Closes the open end of an oval air cylinder at up to 8 bar. Datum is the housing's base face, with Z into the cylinder, X along the oval's short axis and Y along its long one.

The seat is 19.5 × 22.5 mm from Z 2.33, past a wider mouth, and ends in a narrowing cone at Z 5.6. A retaining ring holds the part from below, with its upper face at Z 1.8; inside the ring, the middle 12 mm is free. The seal is a 19.5 × 1 O-ring. When the gripper shuts, a flat steel cap, 11 mm wide, lands on your part and must stop at Z 4.8.

Air enters through a notch in the seat's wall at Z 4.7 to 5.6, on the +X side and 39° off the short axis toward -Y, seen from the centre of the oval's nearer round end. It must reach the space under the piston even with the cap down. Service staff need to draw the part out, and nothing may stand below the base. 800 a year.

At 8 bar the air pushes on 357 mm² with 286 N, which a plate of 6061-T6, 4 mm thick and 3 mm under its dish, carries easily. I mill it from flat bar in two set-ups and hard anodise it.

The outline leaves 0.05 mm to the seat all round. The O-ring's groove leaves 0.8 mm for the 1 mm cord, a squeeze of 20%.

A dish 1 mm deep puts the landing face at Z 4.8. It is wider than the cap, so air can spread round it. A 3 mm gap in the dish's rim lines up with the air notch. I cut a second gap opposite, because the oval plate can also go in turned half round, and then it still works.

On the outside, an 8 mm boss reaches to 0.2 mm above the base. It gives depth for a blind M3 thread, so a screw can draw the cover out without making a leak path. The thread's hole ends 1.1 mm below the dish.

The part in build123d (millimetres):

```python
"""Cover."""

from math import atan2, degrees, radians, tan
from build123d import *

PITCH = {2.5: 0.45, 3: 0.5, 4: 0.7}
TAP_DRILL = {2.5: 2.05, 3: 2.5, 4: 3.3}
TAP_RUNOUT = 1.6  # pitches of drilled hole below a blind thread
DRILL_POINT = 140
HOLE_LEAD = 0.2
LEAD = 0.3
WIDTH = 34
EDGE_BREAK = 0.2
OVAL = 3
COVER_SEAT_R = 9.75
RING_GROOVE_Z = 1
CHANNEL_X = 10
CHANNEL_Y = -9.7
NOTCH_ANGLE = degrees(atan2(CHANNEL_Y + OVAL / 2, CHANNEL_X))
RING_T = 0.8
COVER_R, COVER_FROM, COVER_TO = COVER_SEAT_R - 0.05, RING_GROOVE_Z + RING_T, 5.8
COVER_GROOVE_R = 8.95
COVER_GROOVE_Z = 2.8
COVER_GROOVE_W = 1.3
DISH_R, DISH_Z, AIR_SLOT_W = 8, 4.8, 3
PULLER_D, PULLER_Z, PULLER_M, PULLER_THREAD = 8, 0.2, 3, 2.7  # boss with a blind thread to draw the cover out by


def turned(*points):
    """A solid of revolution about Z through (radius, z) points."""
    with BuildPart() as solid:
        with BuildSketch(Plane.XZ):
            with BuildLine():
                Polyline(*points, close=True)
            make_face()
        revolve(axis=Axis.Z)
    return solid.part


def drilling(*steps, lead=HOLE_LEAD, point=DRILL_POINT):
    """The room of a stepped hole down -Z: (diameter, depth) from the mouth, with a lead-in and the drill's point."""
    r = steps[0][0] / 2
    points = [(0, 0), (r + lead, 0), (r, -lead)] if lead else [(0, 0), (r, 0)]
    for (d, depth), (next_d, _) in zip(steps, steps[1:]):
        points += [(d / 2, -depth), (next_d / 2, -depth)]
    d, depth = steps[-1]
    return turned(*points, (d / 2, -depth), (0, -depth - d / 2 / tan(radians(point / 2))))


def drill_depth(size, thread):
    return thread + TAP_RUNOUT * PITCH[size]


def tapped(size, thread):
    """The steps of a blind tapped hole."""
    return (size, thread), (TAP_DRILL[size], drill_depth(size, thread))


def oval(r):
    with BuildSketch() as outline:
        SlotCenterToCenter(OVAL, 2 * r, rotation=90)
    return outline.sketch


def oval_slab(r, z, height):
    with BuildPart() as slab:
        with BuildSketch(Plane.XY.offset(z)):
            add(oval(r))
        extrude(amount=height)
    return slab.part


with BuildPart() as cover:
    add(oval_slab(COVER_R, COVER_FROM, COVER_TO - COVER_FROM))
    chamfer(cover.edges().group_by(Axis.Z)[-1], LEAD)
    with BuildSketch(Plane.XY.offset(COVER_GROOVE_Z)):
        add(oval(COVER_SEAT_R))
        add(oval(COVER_GROOVE_R), mode=Mode.SUBTRACT)
    extrude(amount=COVER_GROOVE_W, mode=Mode.SUBTRACT)
    # The dish stops the steel cap; two opposite gaps in its rim let the air from the notch under the piston, whichever way round the cover goes in
    with BuildSketch(Plane.XY.offset(COVER_TO)):
        add(oval(DISH_R))
        with Locations((0, -OVAL / 2)):
            Rectangle(WIDTH / 2, AIR_SLOT_W, rotation=NOTCH_ANGLE, align=(Align.MIN, Align.CENTER))
        with Locations((0, OVAL / 2)):
            Rectangle(WIDTH / 2, AIR_SLOT_W, rotation=NOTCH_ANGLE + 180, align=(Align.MIN, Align.CENTER))
    extrude(amount=DISH_Z - COVER_TO, mode=Mode.SUBTRACT)
    r = PULLER_D / 2
    add(turned((0, PULLER_Z), (r - EDGE_BREAK, PULLER_Z), (r, PULLER_Z + EDGE_BREAK), (r, COVER_FROM), (0, COVER_FROM)))
    with Locations(Plane.YX.offset(-PULLER_Z)):
        add(drilling(*tapped(PULLER_M, PULLER_THREAD), point=180), mode=Mode.SUBTRACT)

result = cover.part
```
